We need the piston rod for a 32 mm air cylinder with a 40 mm stroke, 300 a year. Take the shoulder behind its front thread as datum. Ahead of it, an M10 x 1.25 thread carries a 6 mm nut starting at 3 mm, then a 3 mm flag, then a coupling that needs 10 mm of thread. Behind it, the rod slides in a 12 mm bush and a rubber seal. With the rod back, the seal's wiper lip touches it 6.8 mm behind the datum.

An aluminium piston, 19 mm long with an 8 mm hole, begins at 79.5 mm and must never come loose or leak. Air gives 804 N of push and 691 N of pull, and end blows are estimated at 4 kN. A fitter must be able to hold the rod against turning. Coolant and swarf reach the exposed length.

A seal running on a wet, dirty rod wants a hard, smooth surface, so I turn C45, grind it and chrome it to 12 f8.

The threaded end is 22 mm long: 3 + 6 + 3 + 10. Its last 2.5 mm is an 8.2 mm relief, and a blow of 4 kN gives 4000 / 52.8 = 76 MPa there. The shoulder begins with a cone, which opens the seal without cutting it.

Two spanner flats, 10 mm across, run out 5.8 mm behind the shoulder. That is 1 mm short of the wiper lip with the rod back, so in service the lip stays off their edges. The seal still crosses these edges once, when it is fitted, and sharp ones could nick it, so I round them by 0.2 mm and have them polished before chroming.

At the rear the rod steps down to a spigot 0.025 mm oversize for the piston's hole. It is the thinnest section, at 4000 / 50.6 = 79 MPa in a blow. The push goes through the step. For the pull, the end is swaged into a head 10.5 mm wide and 1.5 mm high. The 4 kN blow shears it at 4000 / (π x 8 x 1.5) = 106 MPa. The piston is pressed on wet with anaerobic sealant, as a press fit alone may let air past.

The part in CadQuery (millimetres):

```python
"""Rod."""

import cadquery as cq

STROKE = 40  # between the bumpers
STROKE_OUT = 25  # how far the piston stands from the rear bumper
PISTON_PRESS = 0.025
ROLLER_X = -11
PLUNGER_TAIL = 96
COUPLING_L = 21
TEE_HEAD = 6.5
TEE_NECK = 7
TSLOT_DEPTH = 11.5
FLAG_T = 3
ROD_SIZE = 12
ROD_D = ROD_SIZE - 0.06  # f8 once it carries 0.02 of chrome
ROD_M = 10
ROD_END = 22
ROD_RELIEF_D, ROD_RELIEF_L = 8.2, 2.5
ROD_LEAD_L, ROD_LEAD = 1.5, 0.7  # the cone that opens the seal
ROD_AF, ROD_FLAT_L, ROD_FLAT_R = 10, 3.5, 3
ROD_FLAT_EDGE = 0.2  # the seal crosses the flats' edges when it is fitted; polished before chroming
ROD_STANDOUT = 4
ROD_NUT_T = 6
ROD_NUT_GAP = 3
SPIGOT_D, SWAGE_D, SWAGE_H, SWAGE_EDGE = 8, 10.5, 1.5, 0.5
PISTON_L = 19
BODY_L = 64 + STROKE
BOSS_L = 13
RECESS_X = 19
BUMPER_T = 3.5
FLAG_X = ROLLER_X + PLUNGER_TAIL - TSLOT_DEPTH + TEE_HEAD + TEE_NECK + COUPLING_L
ROD_X = FLAG_X + FLAG_T + ROD_NUT_T + ROD_NUT_GAP
FRONT_X = ROD_X + STROKE_OUT + ROD_STANDOUT + BOSS_L
REAR_X = FRONT_X + BODY_L
PISTON_X = REAR_X - RECESS_X - BUMPER_T - STROKE_OUT - PISTON_L
ROD_L = PISTON_X - ROD_X


def rod_end_section():
    """From the tip to the full diameter."""
    m, relief, r = ROD_M / 2, ROD_RELIEF_D / 2, ROD_D / 2
    return [(-ROD_END, m - 1), (1 - ROD_END, m), (-ROD_RELIEF_L - (m - relief), m), (-ROD_RELIEF_L, relief), (0, relief), (0, r - ROD_LEAD), (ROD_LEAD_L, r)]


def rod_tail_section(swaged):
    """From the piston's shoulder to the axis. Before it is swaged over the piston, the end is plain."""
    spigot, through = (SPIGOT_D + PISTON_PRESS) / 2, ROD_L + PISTON_L
    if swaged:
        head, end = SWAGE_D / 2, through + SWAGE_H
        return [(ROD_L, spigot), (through, spigot), (through, head), (end - SWAGE_EDGE, head), (end, head - SWAGE_EDGE), (end, 0)]
    end = through + round(SWAGE_H * (SWAGE_D / SPIGOT_D) ** 2, 1)
    return [(ROD_L, spigot), (end - SWAGE_EDGE, spigot), (end, spigot - SWAGE_EDGE), (end, 0)]


swaged = True

rod = (
    cq.Workplane("XZ")  # the seam lies clear of the flats
    .polyline([(-ROD_END, 0), *rod_end_section(), (ROD_L, ROD_D / 2), *rod_tail_section(swaged)])
    .close()
    .revolve(360, (0, 0, 0), (1, 0, 0))
)

# spanner flats; retracted, they end 1 short of the seal's wiper lip
flat = (
    cq.Workplane("XY")
    .moveTo(0, ROD_AF / 2)
    .lineTo(ROD_FLAT_L, ROD_AF / 2)
    .tangentArcPoint((ROD_FLAT_R, ROD_FLAT_R))
    .lineTo(ROD_FLAT_L + ROD_FLAT_R, ROD_SIZE)
    .lineTo(0, ROD_SIZE)
    .close()
    .extrude(ROD_SIZE, both=True)
)
rod = rod.cut(flat).cut(flat.mirror("XZ"))

result = (
    rod.edges("not |Z")  # all but those across the rod
    .filter(lambda edge: abs(edge.Center().y) > ROD_AF / 2 - 0.1)
    .fillet(ROD_FLAT_EDGE)
)
```
